Design the body of a wheel for a solar cleaning robot. A rubber tyre, 100 mm outside and 80 mm wide, is cured onto it. Measure from the axle's collar, outward positive. The axle is 15 mm across with a 5 mm key, ends at 27.5 mm, and has an M5 end screw with a 22 mm washer that pulls the body against the collar. Behind the collar stands the bearing housing: 40 mm across from -2 to -34 mm, then a 64 mm flange with screw heads up to a mounting plate at -39 mm. The wheel rolls on a narrow frame lip that lies between -9 and -33 mm, so the tyre must reach back to -36 mm. It carries up to 320 N and a torque of up to 16 N m, outdoors. We need 2,400 a year.

The load lies behind the point where the wheel is fastened, so the body is a cup: a boss on the axle, a web, and a rim that reaches back over the bearing housing. Milling that from solid would waste most of the bar. At 2,400 a year a die pays, and I choose A380.

The rim is 85 mm across at the web, which leaves 7.5 mm of rubber, and 3.8 mm thick there. Towards the open end it thins with the draft on both faces, to 2.7 mm at -9 mm, 1.9 mm at -33 mm and 1.8 mm at the edge. It runs from -36 to 44 mm. Its open end clears the 64 mm flange by about 8 mm all round. The web is 3 mm thick, and six ribs of 3 mm brace it on the outer side.

The die parts at the web, so both sides of the cup draw freely, with 0.7 to 2.2 degrees of draft. The boss is 28 mm long, half a millimetre more than the axle, so the washer clamps it. A local lug thickens it behind the keyway.

The bore is cored, then reamed to 15 mm. The gate lies on a small flat on the rim, where the tyre hides it.

The model, in build123d:

```python
"""Wheel hub."""

import math
from build123d import *

LEAD_IN = 0.5
WHEEL_WIDTH = 80
BEARING = (15, 32, 9)
COLLAR = (-39, -29)
HUB_LENGTH = 28
KEYWAY = 2.3
KEYWAY_WIDTH = 5.05
WHEEL_GAP, RIM_D, RIM_WALL, WEB, BOSS_D, LUG_R = 3, 85, 3.8, (22, 25), 23, 5.5
DEEP_DRAFT, SHALLOW_DRAFT = (0.7, 1.3), (1.1, 2.2)  # outside and inside, on each side of the web
RIBS, RIB_T, RIB_HEIGHT = 6, 3, 15
GATE_PAD = (8, 4.5)  # a flat on the rim, under the tyre, where the gate is trimmed off
RIM = (COLLAR[0] + WHEEL_GAP, COLLAR[0] + WHEEL_GAP + WHEEL_WIDTH)
PARTING = sum(WEB) / 2
UP = (Align.CENTER, Align.CENTER, Align.MIN)


def outline(corners):
    """A closed outline through corners (x, y, radius)."""
    area = sum(a[0] * b[1] - a[1] * b[0] for a, b in zip(corners, corners[1:] + corners[:1]))
    with BuildSketch() as sketch:
        Polygon(*[corner[:2] for corner in (corners if area > 0 else corners[::-1])], align=None)
        for x, y, radius in corners:
            if radius:
                fillet(sketch.vertices().sort_by_distance((x, y, 0))[0], radius)
    return sketch.sketch


def keyway(bore):
    with BuildSketch() as hole:
        Circle(bore / 2)
        Rectangle(KEYWAY_WIDTH, bore / 2 + KEYWAY, align=(Align.CENTER, Align.MIN))
    return hole.sketch


def slant(z, start, inside=False):
    """How far a wall of the wheel hub has leant at z since its start."""
    return abs(z - start) * math.tan(math.radians((DEEP_DRAFT if z < start else SHALLOW_DRAFT)[inside]))


RIM_LINE = [(RIM_D / 2 - slant(z, PARTING), z, 0) for z in (RIM[0], PARTING, RIM[1])]


def wheel_body():
    inner, boss, rib_top = RIM_D / 2 - RIM_WALL, BOSS_D / 2, WEB[1] + RIB_HEIGHT
    section = [(0, 0, 0), (boss - slant(0, WEB[0], True), 0, 0.5), (boss, WEB[0], 1.5), (inner, WEB[0], 1.5), (inner + slant(RIM[0], WEB[0], True), RIM[0], 0.5), *RIM_LINE,
               (inner + 1, RIM[1], 0.5), (inner + 1 - slant(RIM[1], rib_top, True), rib_top, 1), (boss + 1, HUB_LENGTH, 0), (0, HUB_LENGTH, 0)]
    with BuildPart() as pocket:
        with BuildSketch(Plane.XY.offset(WEB[1])) as floor:
            Polygon((0, 0), (RIM_D, 0), (RIM_D * math.cos(2 * math.pi / RIBS), RIM_D * math.sin(2 * math.pi / RIBS)), align=None)
            offset(amount=-RIB_T / 2)
            Circle(inner - 0.5, mode=Mode.INTERSECT)
            Circle(boss + 0.5, mode=Mode.SUBTRACT)
            fillet(floor.vertices(), 2)
        extrude(amount=RIM[1] - WEB[1], taper=-SHALLOW_DRAFT[1])
        fillet(pocket.edges().group_by(Axis.Z)[0], 1)
    with BuildPart() as hub:
        revolve(Plane.XZ * outline(section), Axis.Z)
        with PolarLocations(0, RIBS):
            add(pocket.part, mode=Mode.SUBTRACT)
        with Locations((0, BEARING[0] / 2)):
            Cone(LUG_R - slant(0, WEB[0], True), LUG_R, WEB[0], align=UP)
        with Locations((RIM_D / 2 - 0.5, 0, PARTING)):
            Box(1, *GATE_PAD)
    return hub.part


with BuildPart() as hub:
    add(wheel_body())
    with Locations(Rot(180, 0, 0)):
        CounterSinkHole(BEARING[0] / 2, BEARING[0] / 2 + LEAD_IN, counter_sink_angle=90)
    extrude(keyway(BEARING[0]), amount=HUB_LENGTH, mode=Mode.SUBTRACT)

result = hub.part
```
